The top of a charging station's cabinet, 360 × 500 mm outside, needs a closure that keeps dust and drips out and carries the display and signals. From its centre, in mm with the front at −y: M4 threads lie level with the cabinet's top edge at x ±164 for y −110 and 140; a touchscreen at (0, 65) has a 146 × 204 rim, a body of 124 × 186 that hangs 30 below it, and M4 threads at 135 × 174; a stack light at (−95, −175) has three M4 threads on a 64 circle round its cable; a whip antenna with an M12 stud stands at (135, 205). One per station, 200 a year, opened now and then by a fitter.

I fold a shallow tray from 2 mm aluminium sheet and turn it upside down. It weighs about 1 kg, so a fitter can lift it with the screen and the light still on.

Outside it is 368 × 508 mm, which leaves 2 mm between its walls and the cabinet all round. The walls reach 15 mm down from the top, so drips fall off outside the joint. They all but meet at the corners, which saves welding.

The screen's opening is 126 × 188 mm, 1 mm larger than its body on each side and well covered by its rim. Screen and light are screwed on from below, so their screws don't show on top. The light's cable has a 16 mm hole and the antenna's stud one of 12.5 mm. Four 4.5 mm holes meet the cabinet's threads.

The part in OpenSCAD (millimetres):

```openscad
// Cabinet lid. z = 0 on its top.

$fn = 96;
eps = 0.01;

SKIN = 2;  // sheet thickness and inner bend radius
LUG_W = 28;
CABINET_W = 360;
CABINET_Y = 590;
CABINET_L = 500;
LID_H = 15;
CABINET_X = CABINET_W / 2;
LIGHT_AT = [-95, 665];
LID_SCREEN_AT = [0, 905];
LID_SCREEN = [146, 204];
WHIP_AT = [135, 1045];
LID_LUG_YS = [730, 980];
CLEARANCE_M4 = 4.5;  // ISO 273 medium
SIDES = [1, -1];

// The four corners of a rectangular hole pattern.
function grid(pitches, centre = [0, 0]) =
    [for (i = SIDES, j = SIDES) centre + [i * pitches[0] / 2, j * pitches[1] / 2]];

// The points of a bolt circle.
function bolt_circle(d, count, start = 0, centre = [0, 0]) =
    [for (k = [0 : count - 1])
        let (t = start + k * 360 / count)
        centre + d / 2 * [cos(t), sin(t)]];

module block(xs, ys, zs) {
    translate([min(xs), min(ys), min(zs)])
        cube([abs(xs[1] - xs[0]), abs(ys[1] - ys[0]), abs(zs[1] - zs[0])]);
}

// A rectangle on y = 0 with its two lower corners rounded.
module trough(width, height, r) {
    hull() {
        for (s = SIDES)
            translate([s * (width / 2 - r), r])
                circle(r);
        translate([-width / 2, r])
            square([width, height - r]);
    }
}

// The section of a folded sheet with a wall up at each end.
module folded(width, height, t = SKIN) {
    difference() {
        trough(width, height, 2 * t);
        translate([0, t])
            trough(width - 2 * t, height, t);
    }
}

// A sheet box on z = 0 with four walls folded up; the walls all but meet at the corners.
module tray(length, width, height) {
    x = length / 2;
    y = width / 2;
    bend = 2 * SKIN;
    rotate([90, 0, 90])
        linear_extrude(2 * (x - bend - 1), center = true)
            folded(width, height);
    rotate([90, 0, 0])
        linear_extrude(2 * (y - bend - 1), center = true)
            folded(length, height);
    for (s = SIDES) {
        block([-x + SKIN + 0.3, x - SKIN - 0.3], [s * y, s * (y - SKIN)], [bend + 1, height]);
        block([s * x, s * (x - SKIN)], [-y + SKIN, y - SKIN], [bend + 1, height]);
    }
}

// Cuts round holes down through the top sheet.
module drill(at, d) {
    for (p = at)
        translate([p[0], p[1], -SKIN - eps])
            cylinder(d = d, h = SKIN + 2 * eps);
}

// Cuts a round-cornered opening through the top sheet.
module window(width, height, r, at = [0, 0]) {
    translate([at[0], at[1], -SKIN - eps])
        linear_extrude(SKIN + 2 * eps)
            offset(r = r)
                square([width - 2 * r, height - 2 * r], center = true);
}

LID_LUGS = [for (s = SIDES, y = LID_LUG_YS) [s * (CABINET_X - SKIN - LUG_W / 2), y]];
LID_Y = CABINET_Y + CABINET_L / 2;

function screen_screws(size) = [size[0] - 11, size[1] - 30];

module screen_holes(size, centre, d) {
    window(size[0] - 20, size[1] - 16, 2, centre);
    drill(grid(screen_screws(size), centre), d);
}

LIGHT_SCREWS = 64;
WHIP_THREAD = 12;

light = LIGHT_AT - [0, LID_Y];
whip = WHIP_AT - [0, LID_Y];

difference() {
    mirror([0, 0, 1])
        tray(CABINET_W + 4 * SKIN, CABINET_L + 4 * SKIN, LID_H);
    screen_holes(LID_SCREEN, LID_SCREEN_AT - [0, LID_Y], CLEARANCE_M4);
    drill(bolt_circle(LIGHT_SCREWS, 3, 90, light), CLEARANCE_M4);
    drill([for (p = LID_LUGS) p - [0, LID_Y]], CLEARANCE_M4);
    drill([light], 16);
    drill([whip], WHIP_THREAD + 0.5);
}
```
